A vacuum oven's inner pane floats in its door, and one of these holds each long edge and guides it. The edge comes padded: 16.7 thick, 440 long, the padding reaching 2 mm beyond the glass and 7 mm onto each face, its outer corners rounded 1.5. Guide rods stand 246 mm either side of the middle and 13 mm in from the glass's edge. Each has a Ø6 journal between a Ø10 shoulder on the door side and a Ø12 washer on the chamber side, which end the travel of 4.5 mm. A Ø14 spring round each rod pushes toward the chamber with up to 47 N. The pane's sealing face looks that way and must stay free beyond the padding. The part runs about 100 K hotter than the door that holds the rods. 2,400 a year.

Edge grip and guides can be one piece of sheet: a channel whose chamber-side lip runs on past the glass and ends in an ear on each rod. I choose 1.5 mm stainless 304, laser-cut, folded and passivated; it stands the heat and needs no coating that could chip next to the seal.

The channel is 16.7 wide inside, with 7 mm lips that stop where the padding does. The door-side lip is only 440 long, which leaves the springs free. Ears 24 wide give the springs a seat; 47 N × 15 mm on 24 × 1.5 bends them with 78 MPa.

Their holes are Ø7.6, 0.8 mm of play all round. Over 492 mm and 100 K the carrier grows 0.8 mm, or 0.4 at each rod, so it can't jam. The Ø10 shoulder and the Ø12 washer still catch the ear. The same piece, turned round, serves the other edge.

CAD program (CadQuery, mm):

```python
"""Pane carrier. Channel on the pane's edge, with an ear at each end that slides on a rod; the origin is the edge of the sealing face"""

import cadquery as cq

PANE_H = 400
PANE_T = 12.7
PAD_T, PAD_LAP, PAD_L = 2, 7, 440
CARRIER_T, CARRIER_EAR, CARRIER_PLAY = 1.5, 24, 0.8  # room to grow with the hot pane
ROD_X, ROD_Z = 246, 187
ROD_JOURNAL = 6

web, rod = PAD_T + CARRIER_T, ROD_Z - PANE_H / 2
ends = 2 * ROD_X + CARRIER_EAR


def folded(length, leg):
    """A sheet along X, bent with the inside radius CARRIER_T: a lap over the pad, and a leg down from it."""
    bend = web - 2 * CARRIER_T
    return (
        cq.Workplane("YZ")
        .moveTo(web, web - leg)
        .lineTo(web, bend)
        .tangentArcPoint((bend, web), relative=False)
        .lineTo(-PAD_LAP, web)
        .lineTo(-PAD_LAP, PAD_T)
        .lineTo(bend, PAD_T)
        .tangentArcPoint((PAD_T, bend), relative=False)
        .lineTo(PAD_T, web - leg)
        .close()
        .extrude(length / 2, both=True)
    )


channel = folded(ends, PANE_T + 2 * web - 2 * CARRIER_T)
flange = folded(PAD_L, 3 * CARRIER_T).mirror("XY").translate((0, 0, -PANE_T))

rods = [(-ROD_X, rod), (ROD_X, rod)]
ears = (
    cq.Workplane("XY", origin=(0, 0, PAD_T))
    .pushPoints([(x, y / 2) for x, y in rods])
    .rect(CARRIER_EAR, -rod)
    .extrude(CARRIER_T)
    .pushPoints(rods)
    .circle(CARRIER_EAR / 2)
    .extrude(CARRIER_T)
    .pushPoints(rods)
    .circle(ROD_JOURNAL / 2 + CARRIER_PLAY)
    .cutBlind(CARRIER_T)
)

result = channel.union(flange).union(ears)
```
